Inside the steel fuel tank of a target aeroplane, fuel must be drawn from the bay behind a baffle, close to the floor, and led to an outlet in the front wall.

Measure from the bottom of the outlet's socket. The socket is 12.1 mm in bore and 8 mm deep, faces aft, and has its axis 20 mm above the tank's flat floor. The baffle stands 405 mm aft, with a 12.3 mm hole on the same axis. The rear wall is 668 mm aft and is fitted last, so the part goes in from behind.

The engine takes up to 37 litres of petrol and oil mixture an hour. The catapult accelerates everything at about 10 g. The socket is mild steel and can be welded. 1,500 a year.

Socket and baffle hole share an axis, so most of this part is a straight 12 mm tube. It slides in from behind through the baffle, which then steadies it, and is silver-brazed into the socket. A weld there would lie 660 mm inside the tank and ahead of the baffle, where no torch reaches. So flux and a ring of brazing alloy go into the socket first, the outlet is heated from outside the front wall, and the tube is pushed home as the ring melts. The gap of 0.05 mm all round draws the alloy in. The flux is rinsed out before the rear wall is fitted. With a 1 mm wall the bore is 10 mm, and 37 litres an hour move at only 0.13 m/s.

The straight part runs 503 mm, well past the baffle. There the tube bends down by 15 degrees on a 60 mm radius and ends in a 36 mm tail. The mouth's lower lip comes to 2.7 mm above the floor, so the mouth can't seal itself against the sheet. Its upper edge is 13 mm above the floor, and once the fuel is lower than that, the tube draws air. In level flight this leaves about 0.9 litre, a minute and a half's running. The radius is five diameters, which thin tube takes without a wrinkle.

Mild steel brazes well to the socket and suits the fuel. One bend on a tube bender makes the part.

CAD program (FreeCAD, mm):

```python
"""Fuel pick-up. y runs aft and z up; the bottom of the outlet's socket is at (0, 907, -168)."""

import FreeCAD as App
import Part
from FreeCAD import Vector

SKIN = 1
TANK_WALLS = {"Firewall": (904, -22), "Tank baffle": (1312, 22), "Tank end": (1575, 22)}  # web, flange
OUTLET = (0, -168)
PICK_UP_D, PICK_UP_Y, PICK_UP_BEND = 12, 1410, (15, 60, 36)  # from the outlet into the bay behind the baffle: angle, radius, tail
TUBE_WALL = 1
X, Y, Z = Vector(1, 0, 0), Vector(0, 1, 0), Vector(0, 0, 1)
OUTLET_BOSS = [(6.05, -12), (7.5, -12), (8, -11.5), (8, 0), (10, 0), (10, 8), (5, 8), (5, -4), (6.05, -4)]  # M10 x 1, and a socket for the pick-up
PICK_UP_START = Vector(OUTLET[0], TANK_WALLS["Firewall"][0] - SKIN - OUTLET_BOSS[-1][1], OUTLET[1])

angle, radius, tail = PICK_UP_BEND
knee = Vector(OUTLET[0], PICK_UP_Y, OUTLET[1])
center, axis = knee - Z * radius, X * -1

outer = Part.Face(Part.Wire(Part.makeCircle(PICK_UP_D / 2, knee, Y)))
inner = Part.Face(Part.Wire(Part.makeCircle(PICK_UP_D / 2 - TUBE_WALL, knee, Y)))
section = outer.cut(inner).Faces[0]

straight = section.extrude(PICK_UP_START - knee)
bend = section.revolve(center, axis, angle)
end = section.rotated(center, axis, angle)
tail_end = end.extrude(App.Rotation(axis, angle).multVec(Y) * tail)
tube = straight.multiFuse([bend, tail_end]).removeSplitter()

result = tube
Part.show(result)
```
